- One removable carrier for five circuit boards inside a patrol rover, so that they can be wired on the bench.
- Datum: the carrier's centre. It rests on four M4 posts at (±118, ±65), 16 mm above a deck.
- Boards, by centre, size and M3 hole pattern in mm:
  - computer (−62, −27), 100 × 79, holes 86 × 58
  - controller (−35, 45), 60 × 40, holes 52 × 32
  - satellite receiver (−90, 45), 40 × 40, holes 32 × 32
  - router (62, −49), 80 × 44, holes 72 × 36
  - power board (57, 26), 112 × 88, holes 102 × 78
- The computer gives off 25 W, and the power board also runs warm.
- Plugs are pushed in from above with about 30 N.
- Dry, up to some 60 °C; 100 a year.

All the boards face up and lie side by side, so a flat sheet is enough: 1.5 mm 5052 aluminium, laser cut and anodised, 250 by 146 mm. That covers every board and leaves metal round the four 4.5 mm post holes.

The thickness follows from the plugs. With 30 N at mid-span between posts 236 mm apart, the sheet sees about 35 MPa beside the slots and dips about 3 mm, well short of the deck 16 mm below.

Each board stands on four pressed-in M3 standoffs, 8 mm long, in 4.2 mm holes, which hold it 6.5 mm above the sheet. Twenty of them let any board be changed from above with a single driver. Under the computer and the power board there are five slots each, 44 by 7 mm, so air can reach the undersides of the two warm boards. The corners are rounded to 6 mm for handling.

The model, in FreeCAD:

```python
"""Electronics plate, centred on the origin. The y values in BOARDS count from the rover's middle, and shelf_y brings them to the plate's centre."""

import FreeCAD as App
import Part
from FreeCAD import Vector

thin = 1.5
clear = {2: 2.4, 3: 3.4, 4: 4.5, 5: 5.5}  # clearance holes
standoff_hole = {3: 4.2, 4: 7.1}
shelf_size = (250, 146)
shelf_y = 23
shelf_holes = [(x, y) for x in (-118, 118) for y in (-65, 65)]
BOARDS = {"Computer": ((-62, -4), (100, 79), (86, 58)), "Controller": ((-35, 68), (60, 40), (52, 32)),
          "Satellite receiver": ((-90, 68), (40, 40), (32, 32)), "Router": ((62, -26), (80, 44), (72, 36)),
          "Power board": ((57, 49), (112, 88), (102, 78))}


def corners(w, h):
    return [Vector(x * w / 2, y * h / 2, 0) for x in (-1, 1) for y in (-1, 1)]


def slot(length, width):
    """A slot along y, centred on the origin, with its overall length."""
    r = width / 2
    h = length / 2 - r
    a, b, c, d = Vector(r, -h, 0), Vector(r, h, 0), Vector(-r, h, 0), Vector(-r, -h, 0)
    wire = Part.Wire([
        Part.LineSegment(a, b).toShape(),
        Part.Arc(b, Vector(0, h + r, 0), c).toShape(),
        Part.LineSegment(c, d).toShape(),
        Part.Arc(d, Vector(0, -h - r, 0), a).toShape(),
    ])
    return Part.Face(wire).extrude(Vector(0, 0, thin))


BOARD_POSTS = [Vector(*centre, 0) + corner for centre, _, holes in BOARDS.values() for corner in corners(*holes)]

width, depth = shelf_size
shelf = Part.makeBox(width, depth, thin, Vector(-width / 2, -depth / 2, 0))
shelf = shelf.makeFillet(6, [e for e in shelf.Edges if e.BoundBox.ZLength > thin / 2])

cuts = [Part.makeCylinder(clear[4] / 2, thin, Vector(x, y, 0)) for x, y in shelf_holes]
cuts += [Part.makeCylinder(standoff_hole[3] / 2, thin, p - Vector(0, shelf_y, 0)) for p in BOARD_POSTS]
for name in ("Computer", "Power board"):
    x, y = BOARDS[name][0]
    for i in range(-2, 3):
        cuts.append(slot(44, 7).translated(Vector(x + 14 * i, y - shelf_y, 0)))

result = shelf.cut(cuts)
Part.show(result)
```
